A gripper can't be screwed to its robot arm directly, because its body covers the arm's screws. This piece goes on the arm first, and the gripper is then screwed to it from the front.

Datum: the centre of the arm's tool face.
- Arm: 31.5 mm recess, 6 deep; four M6 threads, 9.5 deep, on a 50 circle at 45 degrees; a 6 mm dowel at (0, 25) that stands out 5 mm.
- Gripper: flat face 78 mm square, with four M4 screws on a 62 circle at 20, 160, 200 and 340 degrees. They reach 8 mm into this piece.
- A foam seal, 48 mm along x × 62 mm along y outside, 4 mm wide and with outer corners of 14 mm radius, presses on its front face.
- This piece must sit centred on the arm and at the same angle each time it is refitted.
- Load: 5 kg in all. Humid air, drips.
- 10 a year.

Two screw circles in one disc set its thickness. The M4 screws need 10 mm of thread that stays blind, and the M6 heads must not stand above the front face. A 14 mm disc does both: recesses 6 mm deep take the heads, and M6 × 16 screws reach 8 mm into the arm. It is turned from 6061, 75 mm across, which surrounds the 62 circle, with a 22 mm bore to save weight.

A 31.46 mm pilot, 4 mm long, centres it in the arm's recess. A second tight hole for the dowel would fight the pilot, so the dowel gets a slot, 6.02 mm wide and 1 mm longer radially. It fixes the angle only.

The screw recesses cut into the seal's track and leave 0.8 mm of it outside them. That is enough for drips at best, and needs a test. The joint behind the disc is bare metal, and the bore and the M6 holes lead from it into the gripper, inside the foam seal. So at each fitting, once the M6 screws are tight, a bead of neutral-cure silicone closes it all round, in the corner where the disc overhangs the arm's 63 mm face. Both faces must be clean and dry for it, and it has to be cut before the disc comes off.

The part in CadQuery (millimetres):

```python
"""Coupling."""

import math
import cadquery as cq

GRIPPER_TURN = -90
TOOL_PCD = 50
TOOL_PILOT = 31.5
COUPLING_D, COUPLING_T, COUPLING_PCD, COUPLING_SUNK = 75, 14, 62, 6
PITCH = {4: 0.7}
TAP_DRILL = {4: 3.3}
CLEAR = {6: 6.6}


def tapped(m, thread):
    r, depth = TAP_DRILL[m] / 2, thread + 3 * PITCH[m]
    return (
        cq.Workplane("XZ")
        .polyline([(0, 0), (m / 2, 0), (m / 2, -thread), (r, -thread), (r, -depth), (0, -depth - 0.6 * r)])
        .close()
        .revolve(360, (0, 0, 0), (0, 1, 0))
    )


def polar(r, angle):
    return (r * math.cos(math.radians(angle)), r * math.sin(math.radians(angle)))


def coupling_outline(bottom=-4, bore=22, edge=0.5):
    """At fitting, a bead of silicone under the disc's overhang seals the joint with the arm."""
    pilot_r, disc_r, bore_r = (TOOL_PILOT - 0.04) / 2, COUPLING_D / 2, bore / 2
    return [
        (pilot_r - edge, bottom),
        (pilot_r, bottom + edge),
        (pilot_r, 0),
        (disc_r - edge, 0),
        (disc_r, edge),
        (disc_r, COUPLING_T - edge),
        (disc_r - edge, COUPLING_T),
        (bore_r + edge, COUPLING_T),
        (bore_r, COUPLING_T - edge),
        (bore_r, bottom + edge),
        (bore_r + edge, bottom),
    ]


def palm_screws():
    return [polar(COUPLING_PCD / 2, a) for a in (20, 160, 200, 340)]


piece = (
    cq.Workplane("XZ")
    .polyline(coupling_outline())
    .close()
    .revolve(360, (0, 0, 0), (0, 1, 0))
    .faces(">Z")
    .workplane(origin=(0, 0, COUPLING_T))
    .polarArray(TOOL_PCD / 2, 45, 360, 4)
    .cboreHole(CLEAR[6], 11, COUPLING_SUNK)
)

screw = tapped(4, 10).val()
screws = (
    cq.Workplane("XY", origin=(0, 0, COUPLING_T))
    .pushPoints(palm_screws())
    .eachpoint(lambda loc: screw.moved(loc), True)
)

slot = (
    cq.Workplane("XY")
    .pushPoints([polar(TOOL_PCD / 2, -GRIPPER_TURN)])
    .slot2D(6.02 + 1, 6.02, -GRIPPER_TURN)
    .extrude(6)
)

result = piece.cut(screws).cut(slot)
```
